- Closes the body of a kettle's ball valve and joins it to the kettle.
- Datum: the ball's centre; distances run toward the kettle.
- Body: internal M28 × 1 thread from 5.5 to 14.5 mm, and a 33 mm round end face at 15 mm. A 0.6 mm gasket lies in a 0.5 mm recess in that face.
- Seat: a soft ring, 20.9 mm outside and 15 mm inside. Its back must lie 11.5 mm from the datum, within 0.02 mm. The ball presses it there with about 800 N.
- Kettle: a 1/2 NPT male thread that enters 11.8 mm.
- Clear passage of at least 14 mm.
- Screwed home with 50 N m; the whole valve is also turned onto the kettle by this part.
- Hot brew stands in it overnight.
- 10,000 a year. Up to 35 mm from the datum is free.

Everything hangs on one distance: from the flange that meets the body to the floor under the seat. Those faces, the spigot and the pocket are turned in one chucking, which makes 0.02 mm realistic.

The blank is an investment casting in 316, which resists pitting where brew stands. Its 27 mm hexagon comes with the casting and serves both spanner jobs.

A 33 mm flange, 3 mm thick, seats on the body and squeezes the gasket by 0.1 mm. Beside it a relief, 2 mm long and 26.5 mm across, lets the thread run in fully. The seat's pocket is 21 mm across and 4.5 mm deep.

Then comes a 15 mm bore and a 17 mm deep socket for the pipe. Only 1.5 mm of metal is left between pocket and socket. The seat's 800 N shears it with 800 / (π × 21 × 1.5) = 8 MPa, so the cap can end 30 mm from the ball.

The model, in CadQuery:

```python
"""End cap."""

import math
import cadquery as cq

NPT = 21.3
NPT_BORED, NPT_SINK = 17, 21.8  # a socket's depth with its relief groove, and its countersink
BORE = 15
VALVE_END = 30
HEX_L = 12
BAND_D = 33
JOINT_Y = 15
CAP_AF, CAP_ROOT_R, SPIGOT_Y = 27, 0.5, 7
CAP_THREAD = 28
THREAD_LEAD = 0.7
RELIEF_D, RELIEF_W, BORE_LEAD = 26.5, 2, 0.3
SEAT_D = 21
SEAT_BACK = 11.5


def hexagon(af, start, end):
    """A hexagon bar from start to end along the y axis, its corners chamfered at 30 degrees at the end."""
    r, corner = af / 2, af / math.sqrt(3) + 0.1
    high = (corner - r) * math.tan(math.radians(30))
    base = cq.Plane(origin=(0, start, 0), xDir=(0, 0, 1), normal=(0, 1, 0))
    bar = cq.Workplane(base).polygon(6, 2 * af / math.sqrt(3)).extrude(end - start)
    return bar.intersect(turned([(0, start), (corner, start), (corner, end - high), (r, end), (0, end)]))


def turned(profile):
    """The solid of a closed profile of (radius, place along the y axis)."""
    return cq.Workplane("XY").polyline(profile).close().revolve(360, (0, 0, 0), (0, 1, 0))


def npt_socket():
    """(radius, distance from the mouth) along a socket; its tapered thread is drawn plain, at the pipe's diameter, like the relief behind it."""
    return [(NPT_SINK / 2, 0), (NPT / 2, (NPT_SINK - NPT) / 2), (NPT / 2, NPT_BORED)]


def port(pocket_y):
    """The room from the ball's chamber through a seat's pocket, which begins at pocket_y, to a 1/2 NPT mouth, toward +y."""
    return turned([(0, pocket_y), (SEAT_D / 2 + BORE_LEAD, pocket_y), (SEAT_D / 2, pocket_y + BORE_LEAD), (SEAT_D / 2, SEAT_BACK),
                   (BORE / 2, SEAT_BACK), (BORE / 2, VALVE_END - NPT_BORED),
                   *[(r, VALVE_END - depth) for r, depth in reversed(npt_socket())], (0, VALVE_END)])


r, hex_y = CAP_THREAD / 2, VALVE_END - HEX_L
cap = turned([(0, SPIGOT_Y), (r - THREAD_LEAD, SPIGOT_Y), (r, SPIGOT_Y + THREAD_LEAD), (r, JOINT_Y - RELIEF_W),
              (RELIEF_D / 2, JOINT_Y - RELIEF_W), (RELIEF_D / 2, JOINT_Y), (BAND_D / 2, JOINT_Y), (BAND_D / 2, hex_y), (0, hex_y)])
cap = cap.union(hexagon(CAP_AF, hex_y, VALVE_END))
cap = (
    cap.edges("%LINE")
    .filter(lambda e: abs(e.Center().y - hex_y) < 0.1)
    .fillet(CAP_ROOT_R)
)
cap = cap.cut(port(SPIGOT_Y))

result = cap
```
